The left hip drive of a worn exoskeleton needs a side housing that keeps rain and clothing away from motor and leads, and holds the cable socket.

Datum: hip axis; z outward from the drum's inner face, x along the arm toward the back, y up.

- Gear housing: 104 mm across, from z = 9.5 to 38. Its tongue, 34.2 mm wide, reaches x = 92 and has M3 threads at (75, ±8) in its face at z = 16.
- Motor: 100 mm across, up to z = 49.
- Arm tube: 25.4 mm high, from z = 23 to 42. From x = 100 it bends toward the wearer on a 57 mm mean radius.
- A cap turns below z = 13.2.
- The outer cover meets this part at z = 50: 58 mm radius round the axis, running into 22 mm radius round x = 90. Its locating lip is 112.3 mm across.
- Cable socket: 12 mm across, at (80, 35, 29), pointing along (0.5, 0.72, -0.48).
- 100 a year.

A round drum has to flow into a narrow arm, with a socket at a compound angle. In powder-printed PA12 that costs no slides or mould.

The shell runs from z = 14.4 to 50, so it clears the turning cap by 1.2 mm. Its wall is 1.6 mm. At the seam the inside is 112.8 mm across and takes the cover's lip; a groove 0.6 mm deep marks the joint.

The floor has a 104.5 mm opening for the gear housing and lies under the tongue, where two M3 screws hold it. The tube leaves through a window 26.2 mm high, which gives 0.4 mm above and below it. Because the tube is already bending there, about 3 mm stays open on its outboard side and 1.5 mm toward the wearer. The window must be that wide for the tube to slide in, but left open it would let rain in: a bead of neutral-cure silicone closes it all round once the tube is bolted down, and is cut if the tube has to come out again.

A boss 18 mm across carries the cable socket, since the wall alone is too thin to hold it. Its bore is 12.2 mm, which leaves room for potting. The boss runs 22 mm inward, because on its outboard side the slanting bore meets the wall only at 17 mm. A boss of 16 mm would leave a slit about 8 mm long and up to 1 mm wide behind the socket, where rain gets in. The cut for the shell's room trims what passes through the wall.

The part in build123d (millimetres):

```python
"""Left drum shell."""

from functools import cache
from build123d import *

WALL = 1.6  # printed covers
CLEAR = {2.5: 2.9, 3: 3.4, 4: 4.5, 5: 5.5, 6: 6.6}  # clearance holes
HOUSING_D = 104
TONGUE_Z = 16
TUBE_Z = 23
SHELL_SCREWS = ((75, 8), (75, -8))
SEAM_Z, DRUM_R, WAIST_R = 50, 58, 100
SHELL_ROWS = ((TONGUE_Z - WALL, 56.8, 99, 20), (20, DRUM_R, 101, 22), (31, DRUM_R, 102, 22), (42, DRUM_R, 98, 22), (SEAM_Z, DRUM_R, 90, 22))
SEAM_W, SEAM_DEPTH = 1.2, 0.6  # a groove marks the seam of shell and cover
INLET_AT, INLET_WAY = (80, 35, 29), (0.5, 0.72, -0.48)
INLET_D, POTTING_GAP, INLET_BOSS_D = 12, 0.2, 18
TUBE_W = 19.05
TUBE_H = 25.4
TUBE_BEND_START = 100


def half_section(points):
    """The (radius, z) outline of a turned piece, ready to revolve about Z."""
    with BuildSketch(Plane.XZ) as section:
        with BuildLine():
            Polyline(*points, close=True)
        make_face()
    return section.sketch


def drilled(d, depth, point_d=None, sink=0):
    """The cutter for a hole that enters at the origin and runs toward -Z. A tapped blind hole goes on at the tap drill's size; sink is a countersink's diameter."""
    mouth = [(sink / 2, 0), (d / 2, (d - sink) / 2)] if sink else [(d / 2, 0)]
    floor = [(0, -depth)]
    if point_d:
        below = depth + 4 * (d - point_d)
        floor = [(point_d / 2, -depth), (point_d / 2, -below)] * (point_d < d) + [(0, -below - 0.3 * point_d)]
    with BuildPart(mode=Mode.PRIVATE) as cutter:
        revolve(half_section([(0, 0), *mouth, (d / 2, -depth), *floor]), Axis.Z)
    return cutter.part


def holes(cutter, points, z, from_below=False):
    """A copy of the cutter at each point, entering at height z."""
    return [Pos(x, y, z) * Rot(180 * from_below, 0, 0) * cutter for x, y in points]


def teardrop(z, radius, tail_x, tail_r):
    """A drum's outline with the tail that runs into the hip arm."""
    a, b = radius + WAIST_R, tail_r + WAIST_R
    x = (a * a - b * b + tail_x * tail_x) / (2 * tail_x)
    waist, tail, flip = Vector(x, (a * a - x * x) ** 0.5), Vector(tail_x, 0), lambda p: Vector(p.X, -p.Y)
    on_drum, on_tail = waist * (radius / a), tail + (waist - tail) * (tail_r / b)
    hollow = waist + ((on_drum + on_tail) / 2 - waist).normalized() * WAIST_R
    with BuildSketch(Plane.XY.offset(z)) as outline:
        with BuildLine():
            ThreePointArc(on_drum, (-radius, 0), flip(on_drum))
            ThreePointArc(flip(on_drum), flip(hollow), flip(on_tail))
            ThreePointArc(flip(on_tail), (tail_x + tail_r, 0), on_tail)
            ThreePointArc(on_tail, hollow, on_drum)
        make_face()
    return outline.sketch


def disc(plane, d):
    with BuildSketch(plane) as outline:
        Circle(d / 2)
    return outline.sketch


INLET = Plane(INLET_AT, z_dir=INLET_WAY)


def grown_row(row, by):
    z, radius, tail_x, tail_r = row
    return teardrop(z, radius + by, tail_x, tail_r + by)


@cache
def make_left_drum_shell():
    room = [(max(z, TONGUE_Z), r - WALL, x - 0.5, t - WALL) for z, r, x, t in SHELL_ROWS]
    with BuildPart() as shell:
        loft([teardrop(*row) for row in SHELL_ROWS])
        extrude(disc(INLET, INLET_BOSS_D), -22)  # right through the slanting wall; the room's cut trims it
        loft([teardrop(*row) for row in room], mode=Mode.SUBTRACT)
        extrude(grown_row(SHELL_ROWS[-1], 3) - grown_row(SHELL_ROWS[-1], -SEAM_DEPTH), SEAM_W, dir=(0, 0, -1), mode=Mode.SUBTRACT)
        extrude(disc(Plane.XY, HOUSING_D + 0.5), TONGUE_Z + 1, mode=Mode.SUBTRACT)
        extrude(disc(INLET, INLET_D + POTTING_GAP), -20, mode=Mode.SUBTRACT)
        with Locations((TUBE_BEND_START, 0, TONGUE_Z + 0.5)):  # the hip tube's way out, sealed with silicone once the tube is in
            Box(40, TUBE_H + 0.8, TUBE_Z + TUBE_W - TONGUE_Z, align=(Align.MIN, Align.CENTER, Align.MIN), mode=Mode.SUBTRACT)
        add(holes(drilled(CLEAR[3], WALL + 1), SHELL_SCREWS, TONGUE_Z + 0.5), mode=Mode.SUBTRACT)
    return shell.part


result = make_left_drum_shell()
```
